We need 100,000 a year of the conductor that joins three screw terminals and sits in an insulating trough. Datum: middle screw axis; x along the row, z toward the trough.

- M5 screws at x = 0 and ±35.6, each ±0.3. Heads 9 mm across press with 2 kN.
- Openings 12 wide, 2 high; 7 free beyond the axes. The conductor slides in under loosened screws.
- Trough: rim at z = 8.0, floor at 20.6, middle plane 1.44 in front of the clamping plate.
- Pocket: 78.7 × 1.68 at the floor, 78.9 × 1.9 near the top, mouth 2.4 wide.
- Paired catches at x = ±34.5, 2.5 wide, tips 1.0 apart, fill 5.25 to 6.7 above the floor, holding 20 N. Ribs below them narrow from 1.5 to 1.4 apart.
- Between terminals, stay 1.5 below the rim.
- 85 A end to end, at most 1.5 W lost, 40 °C air.

Current and clamping settle the material: half-hard ETP copper strip, 1.5 mm thick, stamped in a progressive die. It slips into the 2 mm openings, and under the screw heads it sees about 2,000 / 20 = 100 MPa, which annealed copper would not safely bear.

The spine is 10.5 mm high, 15.75 mm² in section. I estimate 0.13 mΩ end to end, or about 1.2 W warm at 85 A.

Slots are 6 mm wide and forks 11 mm, so both have 0.5 mm of play a side for pitch errors. An 18° joggle sets the forks back 0.69 mm, from the trough's middle plane to the clamping plate.

Windows of 4.5 × 1.5 mm take the catches, and their edges stay square for grip. Below them the lower corners are cut away 3 mm high, because the ribs there stand closer than the strip is thick. The remaining 2.25 mm web is 1.5 thicknesses, enough for clean punching.

CAD program (CadQuery, mm):

```python
"""Comb. Here z runs from the spine's lower edge, on the trough's floor, up to the forks, against the brief's z.

The middle screw axis is at x = 0, z = EYE_Z.
"""

from math import cos, radians, sin
import cadquery as cq

STRIP = 1.5  # half-hard copper, bare
FORKS, PITCH = 3, 2 * 17.8
FORK_W, SLOT_W = 11, 6
NECK_W = 5
NECK_Z, EYE_Z, TIP_Z = 14, 20.6, 25.8  # foot of the shoulders, centre of the screw, tips of the prongs
SPINE_H, SPINE_END = 10.5, 1  # height for a nominal 16 mm2, and run past the outer necks
PUNCH_R, EDGE_R = 0.75, 0.3  # corners of the outline, tumbled edges round the forks
JOGGLE, JOGGLE_FLAT = 18, 1.6  # angle, straight between the two bends
BEND_R = 1.2
WINDOW_L, WINDOW_H = 4.5, 1.5  # a window for the barbs under each outer neck
WINDOW_PITCH, WINDOW_Z = 69, 5.25  # between their centres, and their lower edges
RELIEF_H = 3  # the corners under the windows are cut away, so that nothing wedges the walls at the floor
SPINE_L = (FORKS - 1) * PITCH + NECK_W + 2 * SPINE_END
PRONG_W = (FORK_W - SLOT_W) / 2
MID_R = BEND_R + STRIP / 2
BEND_H = MID_R * sin(radians(JOGGLE))
JOGGLE_Z = NECK_Z - 1.5 * BEND_H - JOGGLE_FLAT * cos(radians(JOGGLE))  # the upper bend is centred on NECK_Z


def comb_outline():
    """The comb's broad face: a spine with three necks and forks."""
    tip = TIP_Z - PRONG_W / 2
    eye = SLOT_W / 2 * sin(radians(45))
    fork = (
        cq.Workplane("XZ", origin=(0, 2 * STRIP, 0))
        .moveTo(0, EYE_Z - SLOT_W / 2)
        .threePointArc((eye, EYE_Z - eye), (SLOT_W / 2, EYE_Z))
        .lineTo(SLOT_W / 2, tip)
        .threePointArc(((SLOT_W + PRONG_W) / 2, TIP_Z), (FORK_W / 2, tip))
        .lineTo(FORK_W / 2, EYE_Z)
        .tangentArcPoint((NECK_W / 2, NECK_Z), relative=False)
        .lineTo(NECK_W / 2, 0)
        .lineTo(0, 0)
        .mirrorY()
        .extrude(4 * STRIP)
    )
    forks = cq.Workplane().rarray(PITCH, 1, FORKS, 1).eachpoint(lambda loc: fork.val().moved(loc))
    reliefs = (
        cq.Workplane()
        .rarray(SPINE_L, 1, 2, 1)
        .box(SPINE_L - WINDOW_PITCH + WINDOW_L, 6 * STRIP, 2 * RELIEF_H)
    )
    return (
        cq.Workplane()
        .box(SPINE_L, 4 * STRIP, SPINE_H, centered=(True, True, False))
        .edges("|Y and >Z")
        .chamfer(SPINE_END)
        .union(forks)
        .cut(reliefs)
        .edges("|Y")
        .filter(lambda e: e.Center().z < NECK_Z + 0.1)
        .fillet(PUNCH_R)
    )


# The joggle sets the forks back from the spine.
rise, run = sin(radians(JOGGLE)), 1 - cos(radians(JOGGLE))
inner, outer = BEND_R, BEND_R + STRIP
joggle = (
    cq.Workplane("YZ", origin=(-SPINE_L, 0, 0))
    .moveTo(-STRIP / 2, -1)
    .vLineTo(JOGGLE_Z)
    .tangentArcPoint((outer * run, outer * rise))
    .polarLine(JOGGLE_FLAT, 90 - JOGGLE)
    .tangentArcPoint((inner * run, inner * rise))
    .vLine(TIP_Z)
    .hLine(STRIP)
    .vLine(-TIP_Z)
    .tangentArcPoint((-outer * run, -outer * rise))
    .polarLine(JOGGLE_FLAT, 270 - JOGGLE)
    .tangentArcPoint((-inner * run, -inner * rise))
    .vLineTo(-1)
    .close()
    .extrude(2 * SPINE_L)
)

windows = (
    cq.Workplane("XZ", origin=(0, STRIP, WINDOW_Z + WINDOW_H / 2))
    .rarray(WINDOW_PITCH, 1, 2, 1)
    .slot2D(WINDOW_L, WINDOW_H)
    .extrude(2 * STRIP)
)

comb = (
    comb_outline()
    .intersect(joggle)
    .faces("|Y")
    .edges()
    .filter(lambda e: e.Center().z > NECK_Z + 1)
    .fillet(EDGE_R)
    .cut(windows)
)

result = comb
```
